A robot's right camera looks through a dark window and needs a ring of infrared lamps round its lens, without their light reflecting back into it; this part holds the ring and shades the lens. From the line of sight at the camera bar's front face, with u toward the robot's left, v up and w forward, the bar has M3 threads at u ±23, v −19.5, the 28 mm lens ends at w 24, and the pane's inner face crosses the axis at w 35.5, turned 6° outward (−u) and 8° up. The lamp board is 78 outside and 38 inside, with three screws for plastic, 2.9 mm, on a 68 mm circle, one of them straight below the lens, and a connector on its back at v 30 that needs 6 mm; a 5 mm foam ring seals toward the pane, squeezed to 3.5, and away from the lens the cover leaves room up to w 23 within a 90 mm circle. Fifty a year.

A thin tube cut at a compound angle, posts and a rim in one piece would draw straight out of a two-part mould, but 50 a year don't pay for one. I print it in black PA12 powder, which needs no supports and no draft.

- **Base:** 84 across and 3 thick, screwed to the bar through two 3.4 holes.
- **Shade:** the inner tube is 36 outside and 32 inside, so it clears the lens by 2 and the board by 1. Its end is cut parallel to the pane, 3.5 from it, so the foam is squeezed evenly all round and blocks the light.
- **Posts:** three, 7.5 in diameter, lift the board 6 mm off the base for its connector. Their 2.4 holes take the screws directly.
- **Rim:** 2 mm thick and 21 high, it surrounds the lamps and stays below the cover.
- **Lead:** a 16 × 12 opening at v 30 lets the cable out.

The model, in CadQuery:

```python
"""Right hood."""

import math
import cadquery as cq

EYE_Y, EYE_Z = -346, 248  # where the line of sight meets the cover's face that the pane is taped to
EYE_YAW = 6
EYE_LEAN = 8
TAPE_T = 1.5
CLEAR = {3: 3.4, 4: 4.5, 5: 5.5, 6: 6.6, 8: 9, 10: 11}  # ISO 273 medium
CAMERA = 29
CAMERA_SEAT = 2
CAMERA_BAR, CAMERA_BAR_Y = (330, 48, 14), -312
CAMERA_BAR_TOP = EYE_Z - CAMERA / 2 + CAMERA_SEAT
CAMERA_BAR_Z = CAMERA_BAR_TOP - CAMERA_BAR[2]
HOOD_D, HOOD_H, HOOD_BASE, HOOD_WALL, SHADE_D, HOOD_POST = 84, 21, 3, 2, 36, 6
HOOD_SCREWS = [(u, -EYE_Z + CAMERA_BAR_Z + 7) for u in (-23, 23)]
RING_PCD = 68
RING_LEAD = (0, 30)
FOAM_T, FOAM_SQUEEZE = 5, 1.5


def tan(degrees):
    return math.tan(math.radians(degrees))


def sleeve(bore, outside, height):
    return cq.Workplane("XY").circle(outside / 2).circle(bore / 2).extrude(height)


def light_hood(side):
    """Carries the infrared ring; its inner tube keeps the glare off the lens. z runs along the line of sight."""
    window = cq.Plane(
        origin=(0, 0, CAMERA_BAR_Y - EYE_Y),
        xDir=(1, 0, -side * tan(EYE_YAW)),
        normal=(side * tan(EYE_YAW), tan(EYE_LEAN), 1),
    )
    beyond = (
        cq.Workplane(window)
        .workplane(offset=TAPE_T + FOAM_SQUEEZE - FOAM_T)
        .circle(HOOD_D / 2)
        .extrude(50)
    )
    posts = (
        cq.Workplane("XY")
        .polarArray(RING_PCD / 2, 30, 360, 3)
        .circle(3.75)
        .extrude(HOOD_BASE + HOOD_POST)
    )
    pilots = (
        cq.Workplane("XY")
        .polarArray(RING_PCD / 2, 30, 360, 3)
        .circle(2.4 / 2)
        .extrude(HOOD_BASE + HOOD_POST)
    )
    screws = (
        cq.Workplane("XY")
        .pushPoints(HOOD_SCREWS)
        .circle(CLEAR[3] / 2)
        .extrude(HOOD_BASE + HOOD_POST)
    )
    lead = (
        cq.Workplane("XY")
        .center(*RING_LEAD)
        .rect(16, 12)
        .extrude(HOOD_BASE + HOOD_POST)
        .edges("|Z")
        .fillet(2)
    )
    return (
        sleeve(SHADE_D - 2 * HOOD_WALL, SHADE_D, 45)
        .cut(beyond)
        .union(sleeve(SHADE_D - 2 * HOOD_WALL, HOOD_D, HOOD_BASE))
        .union(sleeve(HOOD_D - 2 * HOOD_WALL, HOOD_D, HOOD_H))
        .union(posts)
        .cut(pilots)
        .cut(screws)
        .cut(lead)
    )


result = light_hood(-1)
```
